We need the side plate of a conveyor's end head. Two plates, 32 mm apart and mirror images of each other, hold a pulley and two rollers. Measure from the pulley shaft, x toward the free end, y up:
- Ball bearing 25 x 47 x 12 at the origin, entered from the belt side.
- Nose roller's axle, M6 screw, at (38.8, 27.8).
- Tension roller's 10 mm axle at x -39, adjustable from y 16 to 26; its ends reach 9 mm into each plate and are tapped M6; the belt presses it down and toward the rail.
- Spacer: M6 screws at (±27, -31), 4 mm dowels at (±16, -34), 6.5 mm proud.
- Outside: a snap-in cover for a 42 mm bore with a 4 mm land, or a gearbox flange with a 42 mm spigot and four M5 screws on a 62 mm circle, on the x and y axes.
- Belt slide on top at y 42.5: M5 screws at x ±33, 9 mm from the belt side.

A 45 mm wide rail ends at x -63 and should meet the head's sides without a step; another rail stands at x 65. Each axle loads the plate with up to 350 N. Dry hall, 400 a year of each hand.

Bearing, cover and flange share one bore, and that sets the thickness. The seat is 12.1 mm deep, then a 43 mm relief leaves a 2 mm shoulder for the bearing and room for the cover's barbs, then comes the 4 mm land of 42 mm: 19 mm in all.

I mill it from 6061 aluminium, from both sides, then drill and tap the top and lower edges. At 400 a year a casting would still need all these seats cut.

Two plates and the 32 mm channel make 70 mm, so both ends are bevelled at 30° until 6.5 mm of plate is left. That brings the head down to the rail's 45 mm.

The tension roller's axle slides in a 10.1 mm slot, 9.5 mm deep. An M6 jack screw from the lower edge pushes it up against the belt, and a narrower slot right through lets a screw clamp it from outside. The nose roller's hole is a close 6.2 mm, because that screw also locates its axle. Dowel holes are blind, and screw heads at the spacer and nose roller are sunk 4 mm.

The model, in CadQuery:

```python
"""Head cheek. The face toward the belt lies on z = 0, and the rail at -x."""

import math
import cadquery as cq

RAIL_W = 45
SHAFT_Z = -50
BELT_BACK = 0.58
BELT_LAND = 0.42
TOOTH_H = 1.2
BELT_T = BELT_BACK + BELT_LAND + TOOTH_H
CHANNEL = 32  # between the cheeks
HEAD_BEARING = (25, 47, 12)
BIG_R = 20
AXLE_HOLE = 6.2
SLIDING = 0.02
HEAD_SEAT, HEAD_SEAT_L = HEAD_BEARING[1] + SLIDING, HEAD_BEARING[2] + 0.1
HEAD_L, CHEEK_T, CHEEK_TOP, CHEEK_LOW, CHEEK_R = 126, 19, 42.5, -40, 8
HEAD_W = CHANNEL + 2 * CHEEK_T
BEVEL_W, BEVEL_ANGLE = (HEAD_W - RAIL_W) / 2, 30
BEVEL_L = BEVEL_W / math.tan(math.radians(BEVEL_ANGLE))
CAP_HOLE, FLANGE_PCD = 42, 62
CAP_LAND, CAP_RELIEF = 4, 43  # the caps snap behind this land
SINK_D, SINK = 11, 4
SEAM_Y, SEAM_D, SEAM_DEEP = 30.5, 2, 0.4  # a shallow groove across the bevel beside the rail
NOSE = (38.8, -SHAFT_Z - BELT_T - BIG_R)
SNUB, TAKE_UP = (-39, 21), 10  # the middle place of the tension roller's axle, and its travel
TAKE_UP_W = 10.1
TAKE_UP_DEEP = 9.5
RECESS_W = 12.5
RECESS = 5
JACK_Z = 5
JACK_THREAD_Y = -8
BOLT_X, BOLT_Y = 27, -31
DOWEL_D = 4
DOWEL_AT = (16, -34)
DOWEL_DEEP = 9
TOP_SCREW_X = 33
TOP_SCREW_Y = 25
TOP_TAP = 10.2
CLEAR = {4: 4.5, 5: 5.5, 6: 6.6, 8: 9}
THREAD = {4: 0.7, 5: 0.8, 6: 1, 8: 1.25}
BOTH = (-1, 1)


def half_section(points):
    """The half section (radius, z) of a round piece."""
    return cq.Workplane("XZ").polyline(points).close()


def drilled(d, depth):
    """The room of a blind hole below z = 0, with the drill's point."""
    return half_section([(0, 0), (d / 2, 0), (d / 2, -depth), (0, -depth - 0.3 * d)]).revolve(360, (0, 0), (0, 1))


def tap_drill_depth(d, depth):
    return depth + 1.6 * THREAD[d]


def tapped(d, depth):
    """The room of a blind thread below z = 0, with its tap drill."""
    return drilled(d - THREAD[d], tap_drill_depth(d, depth)).union(cq.Workplane("XY").circle(d / 2).extrude(-depth))


def facing(point, way):
    """A place whose z axis points along way."""
    return cq.Location(cq.Plane(origin=point, normal=way))


CORE_BOLTS = [(s * BOLT_X, BOLT_Y) for s in BOTH]
DOWELS = [(s * DOWEL_AT[0], DOWEL_AT[1]) for s in BOTH]
DOWEL_HOLE = DOWEL_D + 0.03
SEAM_LIFT = (SEAM_D / 2 - SEAM_DEEP) / math.cos(math.radians(BEVEL_ANGLE))
SEAM = [(BEVEL_L * (1 - k) - HEAD_L / 2, SEAM_Y, CHEEK_T - BEVEL_W * k + SEAM_LIFT) for k in (-0.1, 1.05)]  # the ends of its axis

cheek = (
    cq.Workplane("XY")
    .box(HEAD_L, CHEEK_TOP - CHEEK_LOW, CHEEK_T, centered=(True, False, False))
    .translate((0, CHEEK_LOW, 0))
    .edges("|Z and <Y")
    .fillet(CHEEK_R)
)

bevel = (
    cq.Workplane("XZ")
    .polyline([(HEAD_L / 2, CHEEK_T - BEVEL_W), (HEAD_L / 2, CHEEK_T), (HEAD_L / 2 - BEVEL_L, CHEEK_T)])
    .close()
    .extrude(HEAD_L, both=True)
)
cheek = cheek.cut(bevel).cut(bevel.mirror("YZ"))

bore = half_section([
    (0, 0),
    (HEAD_SEAT / 2 + 0.5, 0),
    (HEAD_SEAT / 2, 0.5),
    (HEAD_SEAT / 2, HEAD_SEAT_L),
    (CAP_RELIEF / 2, HEAD_SEAT_L),
    (CAP_RELIEF / 2, CHEEK_T - CAP_LAND),
    (CAP_HOLE / 2, CHEEK_T - CAP_LAND),
    (CAP_HOLE / 2, CHEEK_T),
    (0, CHEEK_T),
]).revolve(360, (0, 0), (0, 1))
cheek = cheek.cut(bore)

# M5 for the gear flange
cheek = cheek.faces(">Z").workplane(origin=(0, 0, CHEEK_T)).polarArray(FLANGE_PCD / 2, 0, 360, 4).hole(5)

for x, y in DOWELS:
    cheek = cheek.cut(drilled(DOWEL_HOLE, DOWEL_DEEP).val().moved(facing((x, y, 0), (0, 0, -1))))

for places, d in ((CORE_BOLTS, CLEAR[6]), ([NOSE], AXLE_HOLE)):
    cheek = cheek.faces(">Z").workplane(origin=(0, 0, CHEEK_T)).pushPoints(places).cboreHole(d, SINK_D, SINK)

for width, start, depth in ((TAKE_UP_W, 0, TAKE_UP_DEEP), (CLEAR[6], 0, CHEEK_T), (RECESS_W, CHEEK_T - RECESS, RECESS)):
    cheek = cheek.cut(cq.Workplane("XY", origin=(*SNUB, start)).slot2D(TAKE_UP + width, width, 90).extrude(depth))

jack = (SNUB[0], CHEEK_LOW, JACK_Z)
cheek = cheek.cut(drilled(CLEAR[6], JACK_THREAD_Y - CHEEK_LOW).val().moved(facing(jack, (0, -1, 0))))
cheek = cheek.cut(cq.Workplane("XZ", origin=jack).circle(3).extrude(CHEEK_LOW - SNUB[1]))  # M6 for the jack screw

seam_start, seam_end = [cq.Vector(*p) for p in SEAM]
cheek = cheek.cut(cq.Solid.makeCylinder(SEAM_D / 2, math.dist(*SEAM), seam_start, seam_end - seam_start))

for s in BOTH:
    top_screw = facing((s * TOP_SCREW_X, CHEEK_TOP, TOP_SCREW_Y - CHANNEL / 2), (0, 1, 0))
    cheek = cheek.cut(tapped(5, TOP_TAP).val().moved(top_screw))

result = cheek
```
